- Stops an AAA cell from shaking out of its open holder; put on and taken off by a child's fingers, many times.
- Datum: cell axis, at the middle of the 5.6 mm length of holder free for it; nub toward −x, mm.
- Cell: 10.3 across, at most 10.5.
- Holder flanks: widest at y ±7.4, z −5.5. Below that is a ledge 1 deep, its face sloping 30° down toward the middle.
- Holder rims at z 3, each with a notch 1.6 wide and 0.9 deep at x −1.15.
- The toy's deck lies at z −12.
- Load: the cell pushes up with about 0.4 N, 113 times a second.
- Indoors. Make 20,000 a year.

Repeated snapping asks for a plastic that bends often without cracking, so the hoop is moulded in PP. It is an arch 5 mm long with walls of 1.6 mm, which passes the flanks with 0.1 mm of play.

Each arm ends in a barb 0.8 mm deep that catches under a ledge. To pass the flank the arm opens by 0.8 mm. If it bends only over the 8.3 mm below the web, the strain is 1.5 × 1.6 × 0.8/8.3² = 2.8%, which PP bears. The barb's face follows the ledge's 30°, so a firm pull frees it. I estimate 15 N, to be tested, against 0.4 N from the cell.

The arch alone would leave a gap over the cell. A web 1.3 mm thick fills it and is cut to the cell's curve. Its ends drop into the rim notches, so the hoop cannot creep along the holder. The tips end 2.3 mm above the deck.

The part in build123d (millimetres):

```python
"""Cell hoop. A clip that snaps under the holder's flanks and keeps the cell from shaking out.

Same origin as the brief, but other axes: x here is the brief's y (across), y is its z (up), and z is its x (along the cell).
"""

from math import radians, tan
from build123d import *

CELL_D = 10.3
HOLDER_HALF = 7.4
HOLDER_KNEE = -5.5
HOLDER_RIM = 3
CHEEK_TOP = 4.4
LEDGE_ANGLE = 30
HOOP_L = 5
HOOP_WALL = 1.6
HOOP_PLAY = 0.1
HOOP_R = 4.4
HOOP_TOP, HOOP_TIP, HOOP_BARB, HOOP_EDGE_R = 8.3, -9.7, 0.8, 0.6
HOOP_WEB, HOOP_WEB_AT, HOOP_NOTCH = 1.3, -1.15, 0.9


def both_sides(points):
    """A closed outline from the corners of its right half."""
    return [*points, *[(-u, v) for u, v in reversed(points)]]


inner = HOLDER_HALF + HOOP_PLAY
outer, barb = inner + HOOP_WALL, HOLDER_HALF - HOOP_BARB
slope = tan(radians(LEDGE_ANGLE))
catch = HOLDER_KNEE - HOOP_BARB * slope
with BuildPart() as hoop:
    with BuildSketch() as band:
        Polygon(*both_sides([(outer - 0.7, HOOP_TIP), (outer, HOOP_TIP + 2), (outer, HOOP_TOP)]), align=None)
        fillet(band.vertices().group_by(Axis.Y)[-1], HOOP_R)
        with BuildSketch(mode=Mode.SUBTRACT) as room:
            Polygon(*both_sides([(inner + 0.1, HOOP_TIP), (barb, catch - 1), (barb, catch), (inner, HOLDER_KNEE + HOOP_PLAY * slope), (inner, HOOP_TOP - HOOP_WALL)]), align=None)
            fillet(room.vertices().group_by(Axis.Y)[-1], HOOP_R - HOOP_WALL)
    extrude(amount=HOOP_L / 2, both=True)
    ends = hoop.edges().group_by(Axis.Z)[0] + hoop.edges().group_by(Axis.Z)[-1]
    fillet([edge for edge in ends if edge.bounding_box().max.Y > HOOP_TOP - 0.1 or abs(edge.center().X) > outer - 0.1], HOOP_EDGE_R)

    # A web under the arch bears on the cell, and its ends drop into the notches of the holder's rims
    with BuildSketch(Plane.XY.offset(HOOP_WEB_AT)):
        add(room.sketch_local)
        with Locations((0, HOLDER_RIM - HOOP_NOTCH + 0.2)):
            Rectangle(2 * outer, HOOP_TOP, align=(Align.CENTER, Align.MIN), mode=Mode.INTERSECT)
        Circle(CELL_D / 2, mode=Mode.SUBTRACT)
        Rectangle(CELL_D + 1, 2 * CHEEK_TOP, mode=Mode.SUBTRACT)
    extrude(amount=HOOP_WEB / 2, both=True)

result = hoop.part
```
